The upper arm of a robot is a tube in two halves. This half joins the elbow joint to the lower half and carries the harness inside. 1,000 a year.

Datum: the elbow joint's face; angles about the tube's axis.
- Elbow joint: face Ø99, bore Ø36, six M6 threads on Ø52 from 30°, hole for a Ø4 dowel at radius 26, 180°. Screws go in from inside the tube.
- A trim ring, bore 96, 2.4 wide, lies round this end.
- Lower half: its shoulder stands at 136 mm. From there a spigot Ø75.94 reaches 40 mm in, with twelve M5 threads 11 mm from the shoulder, the first at 15°. A Ø5 pin at 0°, 4 mm from the shoulder, stands 4.2 mm proud.
- An elastic band, 22 wide, free bore 83, covers those screws.
- A plug of 11 × 5.2 mm must pass.
- Bending up to 204 N m. Indoors, wiped clean.

The tube must be light, stiff and open at one end for a driver. I cast it in A356 round a sand core, which gives the taper from Ø99 to Ø84.5 and a 4 mm wall in one piece, and machine only the ends.

- The elbow end has an 8 mm floor with a 2.5 mm pilot, six clearance holes, the dowel's press hole and a Ø28 hole for the plug.
- The waist end is bored Ø76, 41 mm deep, so the spigot never bottoms before the shoulder meets.
- The twelve countersinks lie 0.1 mm further from the mouth than the threads. Tightening the screws pulls the halves together.
- A 5.1 mm notch takes the pin and sets the angle.
- The band's seat is Ø85, which leaves a 4.5 mm wall. Less the countersinks, its section modulus is about 13,900 mm³, so 204 N m gives 15 MPa. That is low for heat-treated A356.

The model, in FreeCAD:

```python
"""Upper arm top."""

import math

import FreeCAD as App
import Part
from FreeCAD import Vector

ARM_WALL = 4
ARM_FLOOR = 8
CAST_R = 2  # inside corners of the castings
TRIM_W = 2.5
TRIM_T = 1.5
UPPER_ARM_SKIN = [(0, 99), (21, 98), (49, 94.5), (77, 89.5), (100, 85.5), (114, 84.5)]
BAND_W = 22
WAIST_D = 85  # seat of the band
WAIST_FIT = 76  # spigot between the halves of the upper arm
WAIST_LAP = 40
WAIST_SCREWS = 12
WAIST_KEY, WAIST_KEY_Z = (5, 10), 4  # radial pin that clocks the halves
DRAW = 0.1  # countersinks lie this far beyond their threads, so that the screws pull the shoulder tight
ARM_SCREWS = 6  # at each end of a tube
DOWEL_D = 4
DOWEL_PLAY = 0.1
PILOT_L = 2.5
PLAY = 0.03  # comes off each pilot
SNUG = 0.02  # holes of pressed dowels are this much tight
LEAD_IN = 0.5
EDGE_BREAK = 0.3  # on cut edges that a hand meets
CLEAR = {2.5: 2.9, 3: 3.4, 4: 4.5, 5: 5.5, 6: 6.6, 8: 9}
SINK = {2.5: 6, 3: 7.1, 5: 12}  # countersinks for ISO 10642

ELBOW_BARREL = 100  # outside diameter
ELBOW_BRANCH_D = ELBOW_BARREL - 1
ELBOW_BRANCH_BORE = 36
ELBOW_ARM_BOLTS = (6, 52)  # thread, circle
UPPER_HALF = UPPER_ARM_SKIN[-1][0] + BAND_W  # bolted face to the end of the socket


def polar(radius, angle, z=0.0):
    return Vector(radius * math.cos(math.radians(angle)), radius * math.sin(math.radians(angle)), z)


def spaced(count, start=0.0):
    return [start + 360 * k / count for k in range(count)]


def chamfered(corners):
    """Corners (diameter, z) or (diameter, z, chamfer) of a closed half section, as points on the XZ plane."""
    points = [Vector(c[0] / 2, 0, c[1]) for c in corners]
    out = []
    for k, (corner, point) in enumerate(zip(corners, points)):
        if len(corner) > 2:
            for other in (points[k - 1], points[(k + 1) % len(points)]):
                direction = (other - point).normalize()
                out.append(point + direction * corner[2])
        else:
            out.append(point)
    return out


def half_section(corners):
    points = chamfered(corners)
    return Part.Face(Part.makePolygon(points + [points[0]]))


def revolved(face):
    return face.revolve(Vector(0, 0, 0), Vector(0, 0, 1), 360)


def countersunk(d, mouth, depth, over=0.0):
    """over: how far the cone runs on above z = 0, for a skin that slopes."""
    return revolved(half_section([(0, over), (mouth + 2 * over, over), (d, (d - mouth) / 2), (d, -depth), (0, -depth)]))


def radial(angle, radius, z):
    """A place on a round wall, its z pointing outward."""
    turn = App.Placement(Vector(0, 0, 0), App.Rotation(Vector(0, 0, 1), angle))
    return turn * App.Placement(Vector(radius, 0, z), App.Rotation(Vector(0, 1, 0), 90))


def tube_flank(skin, wall=0.0):
    """The line of an arm tube's skin, or of the inside of its wall."""
    curve = Part.BSplineCurve()
    curve.interpolate([Vector(d / 2 - wall, 0, z) for z, d in skin])
    return curve.toShape()


def tube_blank(skin):
    """The half section under an arm tube's skin."""
    flank = tube_flank(skin)
    foot, head = flank.valueAt(flank.FirstParameter), flank.valueAt(flank.LastParameter)
    rest = Part.makePolygon([head, Vector(0, 0, head.z), Vector(0, 0, 0), foot])
    return Part.Face(Part.Wire([flank] + rest.Edges))


def tube_room(skin):
    """The half section of the hollow in a half of the upper arm, above its floor."""
    flank = tube_flank(skin, ARM_WALL)
    # find where the corner's arc touches the wall
    low, high = flank.FirstParameter, flank.LastParameter
    for _ in range(60):
        u = (low + high) / 2
        touch, along = flank.valueAt(u), flank.tangentAt(u)
        centre = touch + Vector(-along.z, 0, along.x) * CAST_R
        if centre.z < ARM_FLOOR + CAST_R:
            low = u
        else:
            high = u
    start = Vector(centre.x, 0, ARM_FLOOR)
    middle = centre + ((touch - centre) + (start - centre)).normalize() * CAST_R
    corner = Part.Arc(start, middle, touch).toShape()
    side = flank.Curve.toShape(u, flank.LastParameter)
    head = flank.valueAt(flank.LastParameter)
    rest = Part.makePolygon([head, Vector(0, 0, head.z), Vector(0, 0, ARM_FLOOR), start])
    return Part.Face(Part.Wire([corner, side] + rest.Edges))


def tube_pilot_section():
    """The pilot that centres an arm tube on its housing."""
    pilot = ELBOW_BRANCH_BORE - PLAY
    return [(ELBOW_BRANCH_BORE - 8, -PILOT_L), (pilot, -PILOT_L, LEAD_IN), (pilot, 0), (ELBOW_BRANCH_BORE - 8, 0)]


def trim_step(across):
    """What is cut away for a trim ring, with the chamfer on the skin's edge behind it."""
    seat = across - 2 * TRIM_T - 0.1
    return [(seat, 0), (seat, TRIM_W), (across - 2 * EDGE_BREAK, TRIM_W), (across + 2, TRIM_W + EDGE_BREAK + 1), (across + 2, 0)]


def tube_end_cuts():
    """The cable hole, the trim ring's step, the screw holes and the dowel hole."""
    thread, circle = ELBOW_ARM_BOLTS
    cuts = [Part.makeCylinder(tube_pilot_section()[0][0] / 2, ARM_FLOOR),
            revolved(half_section(trim_step(ELBOW_BRANCH_D)))]
    for angle in spaced(ARM_SCREWS, 30):
        cuts.append(Part.makeCylinder(CLEAR[thread] / 2, ARM_FLOOR, polar(circle / 2, angle)))
    cuts.append(Part.makeCylinder((DOWEL_D - SNUG) / 2, ARM_FLOOR, polar(circle / 2, 180)))
    return cuts


def waist_socket_section():
    start, inside, floor = UPPER_ARM_SKIN[-1][0], UPPER_ARM_SKIN[-1][1] - 1.5, UPPER_HALF - WAIST_LAP - 1
    return [(inside, floor - 12), (inside, start), (WAIST_D, start), (WAIST_D, UPPER_HALF), (WAIST_FIT, UPPER_HALF, LEAD_IN),
            (WAIST_FIT, floor), (WAIST_FIT - 3, floor), (WAIST_FIT - 3, floor - 3)]


WAIST_SINKS = [radial(angle, WAIST_D / 2, UPPER_HALF - BAND_W / 2 - DRAW) for angle in spaced(WAIST_SCREWS, 180 / WAIST_SCREWS)]
WAIST_NOTCH = (WAIST_KEY[0] + DOWEL_PLAY, WAIST_KEY_Z + WAIST_KEY[0] / 2 + 0.5)

arm = revolved(tube_blank(UPPER_ARM_SKIN))
arm = arm.cut(revolved(tube_room(UPPER_ARM_SKIN)))
arm = arm.fuse(revolved(half_section(tube_pilot_section()))).removeSplitter()
for cutter in tube_end_cuts():
    arm = arm.cut(cutter)
arm = arm.fuse(revolved(half_section(waist_socket_section()))).removeSplitter()
sink = countersunk(CLEAR[5], SINK[5], 6, over=1)
for place in WAIST_SINKS:
    arm = arm.cut(sink.transformed(place.toMatrix()))
width, depth = WAIST_NOTCH
arm = arm.cut(Part.makeBox(12, width, depth, Vector(WAIST_FIT / 2 - 6, -width / 2, UPPER_HALF - depth)))

result = arm.removeSplitter()
Part.show(result)
```
